We need the pin on which a small outdoor socket lid swings. It passes through two plastic cheeks, whose inner faces are 20.3 mm apart and outer faces 23.8 mm apart. The first cheek it enters has a 4.12 mm hole, the far one 3.92 mm. Between them sits the lid's arm with a 4.2 mm bore, which must turn freely, and a torsion spring of 4.4 mm inside diameter.

The pin goes in from one side with a small bench press and must stay there for good, without turning. Someone may lean on the open lid: that puts about 250 N across the pin, shared by both cheeks, with some 2.2 mm between the middle of each cheek and the middle of the arm's wall beside it. Rain reaches it. 100,000 a year.

The two hole sizes settle the shape. A 4 mm shank slips through the larger hole and the arm, and becomes tight by 0.08 mm only in the far cheek. A 4.2 mm neck under the head is tight by the same amount in the near cheek, so both grip in the last stretch of the press stroke. The neck is knurled to stop turning.

A 5.6 mm head, 1.2 mm thick, tells the operator when the pin is home. The length under it is 23.8 mm, level with the far cheek. A small bevel at the tip finds the hole.

Each cheek carries 125 N at 2.2 mm: 275 N mm, or 44 MPa in a 4 mm shank, far below what the steel bears. Stainless 304 resists the rain. At 100,000 a year it is cold-headed from wire, which forms neck and head with hardly any waste.

The part in CadQuery (millimetres):

```python
"""Hinge pin."""

import cadquery as cq

NOTCH_W = 20.2
HINGE_D = 4
HINGE_NECK = 4.2
HINGE_HEAD = 5.6
HINGE_HEAD_H = 1.2
HINGE_L = 23.8


def hinge_pin_profile():
    """From the tip to the head; the neck under the head is knurled."""
    r, end = HINGE_D / 2, HINGE_L / 2
    return [(0, -end), (r - 0.2, -end), (r, 0.3 - end), (r, NOTCH_W / 2), (HINGE_NECK / 2, NOTCH_W / 2 + 0.2), (HINGE_NECK / 2, end),
            (HINGE_HEAD / 2, end), (HINGE_HEAD / 2, end + HINGE_HEAD_H - 0.4), (HINGE_HEAD / 2 - 0.4, end + HINGE_HEAD_H), (0, end + HINGE_HEAD_H)]


result = cq.Workplane("XZ").polyline(hinge_pin_profile()).close().revolve(360, (0, 0, 0), (0, 1, 0))
```
